- Covers the top and right side of a lab robot's moving bridge. It is lowered on last.
- Datum: the bridge's front end, underside and middle plane.
- In front, a nose 64 mm wide and 144 mm high; lie flush with it.
- Front leg: right edge 30.5 mm out, with an M3 thread 5 mm back and 84 mm up.
- Rear plate: 61 mm wide, 351 to 359 mm back. M3 thread in its left edge, 355 mm back and 97 mm up.
- The left wall is already there, up to 90 mm. The floor ends 30 mm right.
- A trim on top takes 2.9 mm tapping screws from below, on the middle line 36, 166 and 286 mm back.
- Inside, a motor reaches 28.5 mm right and the leg 136 mm up. A beam reaches 30.5 mm right, from 10 to 343 mm back and 11 to 79 mm up.
- The bridge slides past a fixed cover 362 mm back.
- People push the idle bridge here, with 9 N.
- 300 a year, wiped with ethanol.

With the left wall already standing, what remains is a top, a full right side and a short piece of left side. One sheet of 1.5 mm 5052 bent to an uneven channel covers all three. It is powder coated.

Outside it is 64 mm wide, like the nose. That leaves 61 mm inside, which fits the rear plate and clears the motor by 2 mm. The right side lies against the beam. The length of 359 mm ends flush with the rear plate, 3 mm from the fixed cover.

The right leg is 144 mm long and closes the side down to the underside. The left leg is 53.4 mm and stops 0.6 mm above the wall below it, so the two edges do not meet before the hood is down. This leg is bent first. As it is shorter than the top is wide, it stays on its own side of the punch during the second bend.

Two 3.4 mm holes take the M3 screws, one at each end. Three 3.3 mm holes in the top hold the trim from below, so no heads show there.

The part in CadQuery (millimetres):

```python
"""Hood, drawn at its depth and height in the machine, but about the sliding bridge's own middle.

The bridge's front end is at y = -226, its underside at z = 340 and its middle plane at x = 0; +y is back and +x is right.
"""

import cadquery as cq

SKIN = 1.5
FACE_Y = 136
SEAT = 26.5
SADDLE_TOP = SEAT + 3
BRIDGE_HALF = 32
BRIDGE_Z = 340
BRIDGE_TOP = 484
BRIDGE_BACK = FACE_Y + SEAT - SADDLE_TOP
LEG_FRONT, LEG_BACK = -226, -216
ROOT_T = 8
HOOD_SEAM = 430
CLEARANCE = {2.9: 3.3, 3: 3.4}

# Sheet bent over the bridge, with its left side ending at the seam
x, z = BRIDGE_HALF - SKIN, BRIDGE_TOP - SKIN
inner_r, outer_r = SKIN, 2 * SKIN
hood = (
    cq.Workplane("XZ", origin=(0, BRIDGE_BACK, 0))
    .moveTo(-BRIDGE_HALF, HOOD_SEAM + 0.6)
    .lineTo(-BRIDGE_HALF, BRIDGE_TOP - outer_r)
    .tangentArcPoint((-BRIDGE_HALF + outer_r, BRIDGE_TOP), relative=False)
    .lineTo(BRIDGE_HALF - outer_r, BRIDGE_TOP)
    .tangentArcPoint((BRIDGE_HALF, BRIDGE_TOP - outer_r), relative=False)
    .lineTo(BRIDGE_HALF, BRIDGE_Z)
    .lineTo(x, BRIDGE_Z)
    .lineTo(x, z - inner_r)
    .tangentArcPoint((x - inner_r, z), relative=False)
    .lineTo(-x + inner_r, z)
    .tangentArcPoint((-x, z - inner_r), relative=False)
    .lineTo(-x, HOOD_SEAM + 0.6)
    .close()
    .extrude(BRIDGE_BACK - LEG_FRONT)
)

# Hood screws, one in each side
right_hole = (
    cq.Workplane("YZ", origin=(BRIDGE_HALF, (LEG_FRONT + LEG_BACK) / 2, 424))
    .circle(CLEARANCE[3] / 2)
    .extrude(-8)
)
left_hole = (
    cq.Workplane("YZ", origin=(-BRIDGE_HALF, BRIDGE_BACK - ROOT_T / 2, HOOD_SEAM + 7))
    .circle(CLEARANCE[3] / 2)
    .extrude(8)
)

# Crown screws, along the top
crown_holes = (
    cq.Workplane("XY", origin=(0, 0, BRIDGE_TOP - SKIN))
    .pushPoints([(0, y) for y in (-190, -60, 60)])
    .circle(CLEARANCE[2.9] / 2)
    .extrude(8)
)

result = hood.cut(right_hole).cut(left_hole).cut(crown_holes)
```
